The top of a six-sided aluminium mast must be closed, carry the sensor head and serve as a lifting point. From the mast's centre, x forward, the walls' outer corners lie at (113, ±115), (0, ±138) and (−213, ±127) mm; the head, about 20 kg, stands on four M8 rods 124 mm apart each way about x = −50, where an M25 × 1.5 cable gland also passes, and its base reaches 90 mm to either side. Twice the 75 kg of mast and hatch must hang from two M10 eye bolts in salt spray; six are needed a year.

I laser-cut the cap from 8 mm 5052, which welds well to a mast of aluminium sheet and stands up to salt. The outline follows the mast's outer corners, with a 12 mm radius, so that the weld runs along one edge all round.

The thickness gives each M8 rod a full diameter of thread, and a lock nut below can secure it.

The two M10 sockets stand at x = 40, y = ±110. Their axes are 20 mm clear of the head's base, so eye bolts go in with the head in place. At twice the weight each carries 2 × 75 × 9.81 / 2 = 740 N, little for 8 mm of M10 thread. Plugs close them at sea.

The harness hole is tapped M25 for its gland, which keeps spray out of the mast. All holes are drilled and tapped from one face.

CAD program (FreeCAD, mm):

```python
"""Mast cap."""

import FreeCAD as App
import Part
from FreeCAD import Vector


def corners(x, y):
    return [(i * x / 2, j * y / 2) for i in (-1, 1) for j in (-1, 1)]


MAST_X = 1570
MAST_CORNER = 12
MAST_PLATE = 8
MAST_HEAD = (113, 115, 138, -213, 127)
MAST_SOCKETS = [(40, -110), (40, 110)]
HEAD_X = 1520
TIE_HOLES = corners(124, 124)


def holes(points, d):
    """Through holes along z."""
    return [Part.makeCylinder(d / 2, MAST_PLATE + 2, Vector(x, y, -1)) for x, y in points]


def outline(points, height, radius):
    """A polygon plate with rounded corners."""
    wire = Part.makePolygon([Vector(x, y, 0) for x, y in [*points, points[0]]])
    plate = Part.Face(wire).extrude(Vector(0, 0, height))
    upright = [e for e in plate.Edges if abs(e.CenterOfMass.z - height / 2) < 1e-6]
    return plate.makeFillet(radius, upright)


def both_sides(port):
    return [*port, *[(x, -y) for x, y in port[::-1] if y]]


def mast_plan(row):
    nose, nose_half, half, back, back_half = row
    return both_sides([(nose, nose_half), (0, half), (back, back_half)])


cap = outline(mast_plan(MAST_HEAD), MAST_PLATE, MAST_CORNER)
cap = cap.cut(
    holes(MAST_SOCKETS, 10)
    + holes([(HEAD_X - MAST_X + x, y) for x, y in TIE_HOLES], 8)
    + holes([(HEAD_X - MAST_X, 0)], 25)  # for the gland that keeps spray out of the mast
)

result = cap
Part.show(result)
```
